A ball screw in an open channel, 500 mm long, has to be shielded from above against dust and dropped screws. Measured from the channel's motor end, flat seats at one height carry M3 threads at -9 mm (±15 from the centre line) and at 505 mm (±12.5); the seats end at -18 and 510 mm. Between them a carriage passes with an open slot 66 mm wide, whose floor lies 2.5 mm below the seats, while a plate on the carriage crosses 6 mm above them. A second, idle carriage has the same slot and no plate. In it a plunger, 25 mm off the centre line, reaches up to 1 mm below the seats; the first run pushes this carriage to the motor end, where the plunger stays at 46 mm. There is no load but the shield's own weight. Yearly need: 12.

The shield is a strip held only at its ends, with the carriage passing round it. Its sag decides the thickness.

With hinged ends over 500 mm, 2 mm aluminium, 63 wide, sags 5 x 0.0033 x 500⁴ / (384 x 70 000 x 42) = 0.9 mm. That is well inside the 2.5 mm over the slot's floor, but only just inside the 1 mm over the idle carriage's plunger, should that stand at mid-span. Where it stays, at 46 mm, the strip sags 0.3 mm and clears it by 0.7 mm. Reckoned the same way, a 1 mm strip would sag four times as much, 3.7 mm, and could rub on the carriage. Steel would sag about the same and weigh nearly three times as much.

The width of 63 leaves 1.5 mm on each side in the slot, and 4 mm stay free above.

The strip is 525 mm long, from 15 mm over the motor-end seat to the outer edge of the other. It is laser cut from 5052 sheet with R2 corners, four 3.4 mm holes and no bends, then anodised.

The part in CadQuery (millimetres):

```python
"""Y cover."""

import cadquery as cq

clear = 3.4
sheet_t = 2
cover_w, cover_lap = 63, 15
cover_x, cover_y, end_cover_y = -9, 15, 12.5
end_t = 10
length = 500

holes = [
    (cover_x, -cover_y),
    (cover_x, cover_y),
    (length + end_t / 2, -end_cover_y),
    (length + end_t / 2, end_cover_y),
]

result = (
    cq.Workplane("XY")
    .center((length + end_t - cover_lap) / 2, 0)
    .rect(cover_lap + length + end_t, cover_w)
    .extrude(sheet_t)
    .edges("|Z")
    .fillet(2)
    .cut(cq.Workplane("XY").pushPoints(holes).circle(clear / 2).extrude(sheet_t))
)
```
